We need the robot's front cover, 4,000 a year. Millimetres from the floor under the axle: x right, y forward, z up.

Brackets with M4 nuts meet each flank at y/z 58/290, 136/420 and 122/560. A rear cover laps the rear edge. Ahead of y 120 stay above z 215, where the lidar looks out, and end under the deck at z 630.

It carries a screen housing, 288 × 186, its back centred at y 333, z 560 and facing 25° upward; screws ±70 across, −50 and +40 up; leads at z 548. Five flush plates, 75 × 50 × 1.5, sit at z 250: x ±153 in front, y 210 on both flanks, y 121 on the right. That last one covers the charging socket and is lifted off by thumb; sonars look out through the other four. A framed window, 43 × 150 × 1.5, is centred at z 333; the camera behind sees through 26 × 80 at z 345. A microphone listens at z 251.

Keep within 560 wide and y 400. Trolleys will knock it.

Screen, window and five plates all have to line up on one visible skin, so it is a single injection moulding. PC-ABS takes knocks, and the wall is 3 mm.

The flanks close in by 0.7° toward the front and then curve, so the mould can open along the robot's length. The skin leans inward by 5° going up. The flank seats lie across the opening direction, so slides form them.

The screen faces 25° upward while the skin leans back by only 5°, so a hood grows out of the front to meet the housing's back. Under it a scoop leaves room for fingers. A 60 × 24 mm slot lets the leads through.

Each plate drops into a seat 1.5 mm deep with a ledge about 6 mm wide to rest on. The one at y 121 lies flush. From the other four, which are flat too, the skin curves away: on it alone, their ends would stand proud by 1.0 mm in front and 0.5 mm at y 210. So the skin round those four seats rises to a flat land, level with the plate to 0.1 mm and 3 mm wider all round. It thickens the wall by up to 1.3 mm at its ends, and its edges slope at 45° so that they leave the mould. The window's recess is as deep, with the camera's opening in its floor. The sprue is drilled out where the window hides the hole. Six 4.5 mm holes take the M4 screws.

The part in CadQuery (millimetres):

```python
"""Front shell."""

import math
import cadquery as cq

WALL = 3
LEAN = 5
FILLET = WALL / 2
FRONT_FOOT = 169
CHIN = 218
DECK_Z = 630
FRONT_Y = 359
FRONT_CROWN = 700
FLANK_FLARE, FLANK_TURN, FLANK_R = 0.7, 165, 1500  # the flanks flare by their moulds' draft, and curve in ahead of FLANK_TURN
FRONT_HALF = 266
FRONT_PLAN = (FRONT_HALF, -FLANK_FLARE, -140, 9000, FRONT_Y, FRONT_CROWN, (60, 60, 90, 90))
SEAL_GAP = 2
FRONT_EDGE = [(-22, FRONT_FOOT), (78, FRONT_FOOT + 1, 8), (100, CHIN - 2, 30), (420, CHIN + 1.5), (420, DECK_Z - SEAL_GAP), (72, DECK_Z - SEAL_GAP), (156, 474, 40)]
SCREEN = cq.Plane((0, 333, 560), (-1, 0, 0), (0, math.cos(math.radians(25)), math.sin(math.radians(25))))  # the bezel's back
BEZEL_TOP = 144
BEZEL_BOTTOM = 135
BEZEL_HALF = 93
BEZEL_R = 32
SCREEN_SCREWS = [(x, v) for x in (-70, 70) for v in (-50, 40)]
SCOOP_SIZE, SCOOP_DEEP = (164, 60), 11  # finger room in the hood, under the bezel
WINDOW_Z = 333
WINDOW_SIZE = (43, 150)
WINDOW_T = 1.5
CAMERA_Z = 345
SHELL_SCREWS = [(136, 420), (122, 560), (58, 290)]  # the front shell's, under the rear shell's overlap
SONAR_Z = 250
SONAR_PLATE = (75, 50)
SEAT_DEEP = 1.5
SONAR_SIDE_Y = 210
SONAR_FRONT_X = 153
MICROPHONE = (0, 251)
FRONT_SPRUE = (0, 294)
SPRUE_D = 6.5
SOCKET_Y = 121
SLOPE = math.tan(math.radians(LEAN))
SIDES = (-1, 1)
UP = cq.Vector(0, 0, 1)


def polyline(points, closed=True):
    """Lines through (u, v) points; a third number rounds that corner."""
    at, corners = [cq.Vector(p[0], p[1]) for p in points], []
    for k, p in enumerate(points):
        if len(p) < 3 or not p[2]:
            corners.append([at[k]])
            continue
        a, b = (at[k - 1] - at[k]).normalized(), (at[(k + 1) % len(at)] - at[k]).normalized()
        half = a.getAngle(b) / 2
        reach = p[2] / math.tan(half)
        corners.append([at[k] + a * reach, at[k] + (a + b).normalized() * (p[2] / math.sin(half) - p[2]), at[k] + b * reach])
    edges = []
    for k, corner in enumerate(corners):
        if len(corner) == 3:
            edges.append(cq.Edge.makeThreePointArc(*corner))
        if (closed or k < len(at) - 1) and (corners[(k + 1) % len(at)][0] - corner[-1]).Length > 1e-6:
            edges.append(cq.Edge.makeLine(corner[-1], corners[(k + 1) % len(at)][0]))
    return edges


def outline(points):
    return cq.Face.makeFromWires(cq.Wire.assembleEdges(polyline(points)))


def both_sides(points):
    """The right half of an outline, and its mirror image."""
    return [*points, *[(-p[0], *p[1:]) for p in points[::-1]]]


def span(u0, u1, v0, v1, r=0):
    return outline([(u0, v0, r), (u1, v0, r), (u1, v1, r), (u0, v1, r)])


def oblong(size, r=0, at=(0, 0), grow=0):
    w, h = size[0] / 2 + grow, size[1] / 2 + grow
    return span(at[0] - w, at[0] + w, at[1] - h, at[1] + h, min(r + grow, w, h) if r else 0)


def disc(d, at=(0, 0)):
    return cq.Face.makeFromWires(cq.Wire.makeCircle(d / 2, cq.Vector(*at), UP))


def plan(half, flare, rear, rear_r, front, front_r, corners, turn):
    """A shell's plan: two flanks between two crowned ends, with round corners."""

    def flank(y):
        return cq.Vector(half + y * math.tan(math.radians(flare)), y)

    def spoke(angle):
        a = math.radians(angle - flare)
        return cq.Vector(math.cos(a), math.sin(a)) * FLANK_R

    centre = flank(turn) - spoke(0)
    back, bend, middle, end = flank(rear - 20), flank(turn), centre + spoke(4.5), centre + spoke(9)
    face = cq.Face.makeFromWires(
        cq.Workplane("XY")
        .moveTo(back.x, back.y)
        .lineTo(bend.x, bend.y)
        .threePointArc((middle.x, middle.y), (end.x, end.y))
        .lineTo(-end.x, end.y)
        .threePointArc((-middle.x, middle.y), (-bend.x, bend.y))
        .lineTo(-back.x, back.y)
        .close()
        .val()
    )
    rear_centre = cq.Vector(0, rear + rear_r)
    for crown in (disc(2 * rear_r, (0, rear + rear_r)).rotate(rear_centre, rear_centre + UP, 90), disc(2 * front_r, (0, front - front_r))):
        face = face.intersect(crown).Faces()[0]
    for (sx, sy), r in zip(((-1, -1), (1, -1), (1, 1), (-1, 1)), corners):
        face = face.fillet2D(r, [max(face.Vertices(), key=lambda v: sx * v.X + sy * v.Y)])
    return face


def inward(face, edge, t):
    probe = edge.positionAt(0.5) + UP.cross(edge.tangentAt(0.5)) * 0.02
    inside = face.distance(cq.Vertex.makeVertex(*probe.toTuple())) < 1e-3
    return UP.cross(edge.tangentAt(t)) * (1 if inside else -1)


def rim(face, inset, z):
    """A smooth outline, moved in by inset and lifted to z."""
    edges = []
    for e in face.Edges():
        p = [e.positionAt(t) + inward(face, e, t) * inset + UP * z for t in (0, 0.5, 1)]
        edges.append(cq.Edge.makeLine(p[0], p[2]) if e.geomType() == "LINE" else cq.Edge.makeThreePointArc(*p))
    return cq.Wire.assembleEdges(edges)


def led_round(face, profile):
    """The solid whose side is a profile of (inset, z) led round a smooth outline of lines and arcs."""
    faces = [cq.Face.makeFromWires(rim(face, *profile[k][:2])) for k in (0, -1)]
    section = outline([*profile, (profile[-1][0], profile[0][1])])
    for edge in face.Edges():
        start, way = edge.positionAt(0), inward(face, edge, 0)
        placed = section.moved(cq.Plane(start, way, way.cross(UP)).location)
        if edge.geomType() == "LINE":
            skirt = cq.Solid.extrudeLinear(placed, edge.positionAt(1) - start)
        else:
            centre = edge.arcCenter()
            axis = (start - centre).cross(edge.tangentAt(0)).normalized()
            skirt = cq.Solid.revolve(placed, math.degrees(edge.Length() / edge.radius()), centre, centre + axis)
        # of the skirt, only the faces that the profile itself draws
        for part in polyline(profile, closed=False):
            at = part.positionAt(0.5)
            spot = edge.positionAt(0.5) + inward(face, edge, 0.5) * at.x + UP * at.y
            mark = cq.Vertex.makeVertex(*spot.toTuple())
            faces.append(min(skirt.Faces(), key=lambda f: f.distance(mark)))
    return cq.Solid.makeSolid(cq.Shell.makeShell(faces)).fix()


def prism(plane, face, a, b, draft=0):
    """A sketch extruded from a to b along a plane's normal; it narrows toward b by draft."""
    if draft:
        solid = led_round(face, [(0, a), (abs(b - a) * math.tan(math.radians(draft)), b)])
    else:
        solid = cq.Solid.extrudeLinear(face.moved(cq.Location((0, 0, a))), cq.Vector(0, 0, b - a))
    return solid.moved(plane.location)


def leaning(face, foot, inset, z0, z1):
    return led_round(face, [(inset + (z - foot) * SLOPE, z) for z in (z0, z1)])


def front_skin(inset=0):
    return leaning(plan(*FRONT_PLAN, FLANK_TURN), FRONT_FOOT, inset, 150 - inset, 670 + inset)


def on_skin(x, y, z, heading):
    """The plane that touches a leaning shell; heading: where it faces, in degrees from +x."""
    c, s = math.cos(math.radians(heading)), math.sin(math.radians(heading))
    return cq.Plane((x, y, z), (-s, c, 0), (c, s, SLOPE))


def on_front(x, z):
    r = FRONT_CROWN - (z - FRONT_FOOT) * SLOPE
    return on_skin(x, FRONT_Y - FRONT_CROWN + math.sqrt(r * r - x * x), z, math.degrees(math.acos(x / r)))


def on_flank(side, y, z=SONAR_Z):
    ahead = max(y - FLANK_TURN, 0)
    x = FRONT_HALF - y * math.tan(math.radians(FLANK_FLARE)) - (z - FRONT_FOOT) * SLOPE - ahead**2 / (2 * FLANK_R)
    return on_skin(side * x, y, z, 90 - side * (90 - FLANK_FLARE - math.degrees(ahead / FLANK_R)))


SIDE_SONARS = [on_flank(s, SONAR_SIDE_Y) for s in SIDES]
FRONT_SONARS = [on_front(s * SONAR_FRONT_X, SONAR_Z) for s in SIDES]
SOCKET, WINDOW = on_flank(1, SOCKET_Y), on_front(0, WINDOW_Z)
SHELL_SEATS = [on_flank(s, *at) for at in SHELL_SCREWS for s in SIDES]


def seat(plane, size=SONAR_PLATE, r=14, ledge=6):
    """A shallow seat for a flush plate, and the window in its floor."""
    profile = [(-1.7, 4), (0, -SEAT_DEEP), (ledge, -SEAT_DEEP), (ledge + 1.2, -6)]
    return led_round(oblong(size, r, grow=0.3), profile).moved(plane.location)


def land(plane):
    """Raises the curved skin round a seat to a flat, 0.1 over the plate's face."""
    return prism(plane, oblong(SONAR_PLATE, 14, grow=6), -2.9, 0.1, 45)


def bezel_outline(grow=0):
    return outline(both_sides([(BEZEL_BOTTOM + grow, -BEZEL_HALF - grow, BEZEL_R + grow), (BEZEL_TOP + grow, BEZEL_HALF + grow, BEZEL_R + grow)]))


def screen_hood(inset):
    """The outline of the hood at the bezel's back, with its finger scoop."""
    scoop = oblong(SCOOP_SIZE, 16, (0, SCOOP_DEEP - BEZEL_HALF - SCOOP_SIZE[1] / 2), inset)
    face = bezel_outline(-1.4 - inset).cut(scoop).Faces()[0]
    return face.fillet2D(FILLET + WALL - inset + 0.5, sorted(face.Vertices(), key=lambda v: (round(v.Y, 4), abs(v.X)))[:2])


def front_face(inset=0):
    """The front shell with the hood that carries the screen."""
    lean = math.tan(math.radians(3))
    front = [(-inset * lean, -inset, FILLET), (FILLET, -inset)] if inset else [(30 * lean, 30)]
    hood = led_round(screen_hood(inset), [(-90 * lean, -90), *front]).moved(SCREEN.location)
    face = cq.Workplane(obj=front_skin(inset)).union(hood)
    if not inset:
        # only the seam between hood and skin is neither straight nor round
        face = face.edges().filter(lambda e: e.geomType() not in ("LINE", "CIRCLE")).fillet(FILLET)
    return face.cut(prism(SCREEN, oblong((600, 500)), -inset, 60))


def thumb_dimple():
    """Under the socket cover's edge."""
    deep = 2 + 1.3
    cone = cq.Solid.makeCone(13, 13 - deep * math.tan(math.radians(68)), deep, cq.Vector(0, -SONAR_PLATE[1] / 2 - 1, 2), cq.Vector(0, 0, -1))
    return cone.moved(SOCKET.location)


def window_cuts():
    return [prism(WINDOW, oblong(WINDOW_SIZE, 30, grow=0.3), -WINDOW_T, 3, -12), prism(WINDOW, oblong((26, 80), 10, (0, CAMERA_Z - WINDOW_Z)), -5, 0, -12)]


def front_moulding():
    shell = front_face()
    for plane in (*SIDE_SONARS, *FRONT_SONARS):  # the skin is straight at the socket
        shell = shell.union(land(plane))
    shell = shell.cut(front_face(WALL))
    shell = shell.intersect(cq.Workplane(obj=prism(cq.Plane.named("YZ"), outline(FRONT_EDGE), -500, 800)))
    for plane in (*SIDE_SONARS, *FRONT_SONARS, SOCKET):
        shell = shell.cut(seat(plane))
    for tool in (*window_cuts(), thumb_dimple()):
        shell = shell.cut(tool)
    leads = cq.Workplane("XZ", origin=(0, 360, 548)).rect(60, 24).extrude(40).edges("|Y").fillet(8)  # screen leads
    return shell.cut(leads)


shell = front_moulding()
shell = shell.cut(cq.Workplane(SCREEN).workplane(offset=-5).pushPoints(SCREEN_SCREWS).circle(4.5 / 2).extrude(6))
for plane in SHELL_SEATS:
    shell = shell.cut(cq.Workplane(plane).workplane(offset=-5).circle(4.5 / 2).extrude(6))
shell = shell.cut(cq.Workplane("XZ", origin=(0, 360, 0)).center(*MICROPHONE).circle(4 / 2).extrude(20))
shell = shell.cut(cq.Workplane("XZ", origin=(0, 360, 0)).center(*FRONT_SPRUE).circle(SPRUE_D / 2).extrude(25))

result = shell
```
